This plate is the floor of a 22 kg spraying drone's centre frame; everything hangs on it. Datum: body centre, x to the right as one stands facing the nose, y to the tail, z up.

- Arm clamps: four arm axes, 42 degrees from x. Clamps 10 mm thick, 40 wide and 38 high at radii 83 and 124, each with two M4 screws, 16 either side of the axis. A top plate of 2.28 mm is screwed onto the clamps in the same way.
- Legs at (±94.3, -15) and (±94.3, 55): three M4 on a 14 circle, one pointing outward, 24 degrees off x and away from y = 20.
- M3 screws: (±30, ±52), (±5.5, 113), (±42.5, 113), (±106, ±36), (91 and 105, -50), (-91 and -105, 6).
- Cable grommets for a 14 mm hole in a 3 mm panel: (±92, 24).

The tray round it leaves 113.7 to the sides, 123.2 to nose and tail, 131.7 along the arms. Each rotor lifts up to 106 N, at most 630 from the centre. Wet, outdoors. 300 a year.

The plate is flat and full of holes, so I laser-cut it from 6061-T6 sheet and anodise it black. No tool is needed at 300 a year, and one cut places every hole relative to the others.

At 3.04 mm it suits the grommets' 3 mm panel and gives the clamps a stiff seat. An arm brings 106 N x 0.5 m = 53 N m to its outer clamp, which must not twist the floor. The top plate sees to that: the plates' middles are 41 mm apart, so the floor is pulled with 53 N m / 0.041 m = 1.3 kN rather than bent. Across a clamp's 40 mm, less two 4.5 mm holes, that is 1300 N / (31 mm x 3.04 mm) = 14 MPa, far below the 240 MPa at which 6061-T6 yields. Alone the floor would bend, so no arm is loaded before the top plate is on.

The outline is an octagon with its corner edges square to the arms. They lie 129.5 from the centre, just past the outer clamps' faces at 129, so each clamp stands fully on metal. The sides are at 111.5 and the ends at 121, which leaves 2.2 mm to the tray all round. Corners are rounded to 9 mm.

M3 screws get 3.4 mm holes and M4 screws 4.5 mm, so the bolted units can find their places without reaming.

The part in CadQuery (millimetres):

```python
"""Bottom plate. Its underside lies at z = 0 here; ARM_Z, DECK_Z and BELLY_Z are heights above the ground."""

from math import atan2, cos, degrees, radians, sin, tan
import cadquery as cq

ARM_Z, ARM_ANGLE = 300, 42
HEADINGS = (-ARM_ANGLE, ARM_ANGLE - 180, 180 - ARM_ANGLE, ARM_ANGLE)
THICK_SHEET = 3.04
CLEAR = {3: 3.4, 4: 4.5, 5: 5.5}
SEAT_RADII = (83, 124)
SEAT_H = 38
SEAT_SCREW = 16
BOTTOM_T = THICK_SHEET
DECK_Z = ARM_Z - SEAT_H / 2  # top of the bottom plate
BELLY_Z = DECK_Z - BOTTOM_T
BOTTOM_PLAN = (111.5, 121, 129.5)
LEAD_HOLE, LEAD_HOLE_D = (92, 24), 14
BRACKET_Y = 36
BRACKET_SCREW_X = 106
BOARD_SCREW = (30, 52)
MAIN_AT = (24, 119)
MAIN_EARS = 18.5
MAIN_EARS_Y = -6
FOOT_Y = (-50, 6)
FOOT_SCREW_X = (91, 105)
SKID_X = 196
SKID_Z = 13
GEAR_Y = 20
LEG_LEAN = 21
LEG_SPLAY = 9
LEG_FOOT = 80
LEG_RISE = BELLY_Z - SKID_Z
LEG_RUN = (
    LEG_RISE * tan(radians(LEG_LEAN)),
    LEG_RISE * tan(radians(LEG_SPLAY)) / cos(radians(LEG_LEAN)),
)
LEG_TOP = (SKID_X - LEG_RUN[0], LEG_FOOT - LEG_RUN[1])  # from the middle of the gear
LEG_HEADING = degrees(atan2(LEG_RUN[1], LEG_RUN[0]))
LEG_SOCKET_PCD = 14
BOTH = (1, -1)


def polar(radius, angle):
    return radius * cos(radians(angle)), radius * sin(radians(angle))


def shift(a, b):
    return a[0] + b[0], a[1] + b[1]


def four(x, y):
    return [(x, -y), (-x, -y), (-x, y), (x, y)]


def octagon(plan):
    """The body's plan: sides, nose and tail, and corners square to the arms."""
    side, nose, corner = plan
    c, s = cos(radians(ARM_ANGLE)), sin(radians(ARM_ANGLE))
    half = [
        ((corner - nose * s) / c, -nose),
        (side, (side * c - corner) / s),
        (side, (corner - side * c) / s),
        ((corner - nose * s) / c, nose),
    ]
    return half + [(-x, -y) for x, y in half]


SEAT_SCREWS = [
    shift(polar(radius, heading), polar(s * SEAT_SCREW, heading + 90))
    for heading in HEADINGS
    for radius in SEAT_RADII
    for s in BOTH
]
LEG_SCREWS = [
    (x, y + GEAR_Y)
    for angle in (0, 120, 240)
    for x, y in four(*shift(LEG_TOP, polar(LEG_SOCKET_PCD / 2, LEG_HEADING + angle)))
]
BRACKET_SCREWS = four(BRACKET_SCREW_X, BRACKET_Y)
MAIN_SCREWS = [(s * MAIN_AT[0] + t * MAIN_EARS, MAIN_AT[1] + MAIN_EARS_Y) for s in BOTH for t in BOTH]
FOOT_SCREWS = [(s * x, y) for y, s in zip(FOOT_Y, BOTH) for x in FOOT_SCREW_X]
LEAD_HOLES = [(s * LEAD_HOLE[0], LEAD_HOLE[1]) for s in BOTH]
DECK_SCREWS = [*four(*BOARD_SCREW), *MAIN_SCREWS]


def make_bottom_plate():
    plate = (
        cq.Workplane("XY")
        .polyline(octagon(BOTTOM_PLAN))
        .close()
        .extrude(BOTTOM_T)
        .edges("|Z")
        .fillet(9)
    )
    for places, d in (
        (DECK_SCREWS + BRACKET_SCREWS + FOOT_SCREWS, CLEAR[3]),
        (SEAT_SCREWS + LEG_SCREWS, CLEAR[4]),
        (LEAD_HOLES, LEAD_HOLE_D),
    ):
        plate = plate.faces(">Z").workplane(origin=(0, 0, 0)).pushPoints(places).hole(d)
    return plate


result = make_bottom_plate()
```
